The slide carries a die sorter's pickup arm up and down by 50 mm. Heights count from the arm's top face with the slide raised, depths forward from the head's backplate. Two rail carriages, tops 10 mm forward, are centred 70 and 102 up, each with M3 threads 10 apart in height and 15 across, 3 deep. An 8 mm lead screw stands 26 forward and ends 69 up; its nut reaches 10 below its flange's seat, and nut and screw heads 6.5 above. The nut has four screws on a 16 mm circle. The motor's mount begins at 141. The arm bolts on from below with M4 screws 23.5 and 32.5 forward and 4 mm dowels 14.5 and 41.5 forward. A cover leaves 48 mm of width and 50 of depth, but its standoffs, 17 to each side of the middle, and a sensor's screw head leave the slide only 25.5 of that width. If the tip, 166 forward, jams, the motor pushes 140 N. 20 a year.

The nut's seat must be at least 69 + 50 + 10 = 129 mm up to stay on the screw, and at most 134.5 to miss the mount. I put it at 132, on a ledge 10 mm thick. A second ledge at the bottom reaches 46 mm forward for the arm's screws and dowels.

An 8.5 mm web, 24 wide, joins the two and bolts to the carriages. Its screw heads sink 1 mm. They then stand 20.5 forward, and the lead screw's surface is at 22.

A jam bends the web with 140 x 152 = 21,000 N mm. That makes 73 MPa in the plain section and about 120 at the lower screw holes, against 276 for 6061-T6.

Milling from one solid piece keeps nut seat, carriage face and arm face square, with no joints in the load path.

The part in OpenSCAD (millimetres):

```openscad
// Lift slide.

$fn = 96;
eps = 0.01;

CLEAR = 3.4;  // ISO 273 medium, M3
SINK = 6.2;  // counterbores, M3
GUIDE_TOP = 10;  // carriage of the size 9 miniature rail
LEAD_NUT_HOLES = [for (a = [45, 135, 225, 315]) 8 * [cos(a), sin(a)]];  // flanged Tr8 nut
LEAD_IN = 0.3;
PRESS = 0.02;  // reamers for pressed m6 dowels are this much under size
LIFT_Y = -26;
LIFT_BLOCKS = [70, 102];
LIFT_BLOCK_HOLES = [for (z = LIFT_BLOCKS, u = row(15, 2), v = row(10, 2, z)) [u, v]];
SLIDE_W = 24;
SLIDE_H = 132;
SLIDE_FACE = -18.5;
SLIDE_LEDGE = 10;
SLIDE_TOE = -46;
ARM_HOLES = row(9, 2, -28);
ARM_DOWELS = row(27, 2, -28);

back = -GUIDE_TOP;

function row(pitch, count, middle = 0) =
    [for (k = [0 : count - 1]) middle + pitch * (k - (count - 1) / 2)];

module block(ys, zs) {
    translate([-SLIDE_W / 2, ys[0], zs[0]])
        cube([SLIDE_W, ys[1] - ys[0], zs[1] - zs[0]]);
}

// Cutters go down from z = 0.
module drill(d, depth) {
    translate([0, 0, -depth])
        cylinder(d = d, h = depth + eps);
}

module counterbore(sink, depth) {
    drill(CLEAR, depth);
    drill(SINK, sink);
}

// An H7 bore with its lead-in.
module seat(d, depth) {
    drill(d, depth);
    translate([0, 0, -LEAD_IN - eps])
        cylinder(r1 = d / 2 - eps, r2 = d / 2 + LEAD_IN + eps, h = LEAD_IN + 2 * eps);
}

difference() {
    union() {
        block([SLIDE_FACE, back], [0, SLIDE_H]);
        block([LIFT_Y - 12, back], [SLIDE_H - SLIDE_LEDGE, SLIDE_H]);
        block([SLIDE_TOE, back], [0, SLIDE_LEDGE]);
    }

    for (p = LIFT_BLOCK_HOLES)
        translate([p[0], SLIDE_FACE, p[1]])
            rotate([90, 0, 0])
                counterbore(1, back - SLIDE_FACE + eps);

    translate([0, LIFT_Y, SLIDE_H]) {
        drill(10.5, SLIDE_LEDGE + eps);
        for (p = LEAD_NUT_HOLES)
            translate(p)
                drill(3, SLIDE_LEDGE + eps);
    }

    for (y = ARM_HOLES)
        translate([0, y, 0])
            rotate([180, 0, 0])
                drill(4, SLIDE_LEDGE + eps);

    for (y = ARM_DOWELS)
        translate([0, y, 0])
            rotate([180, 0, 0])
                seat(4 - PRESS, 6);
}
```
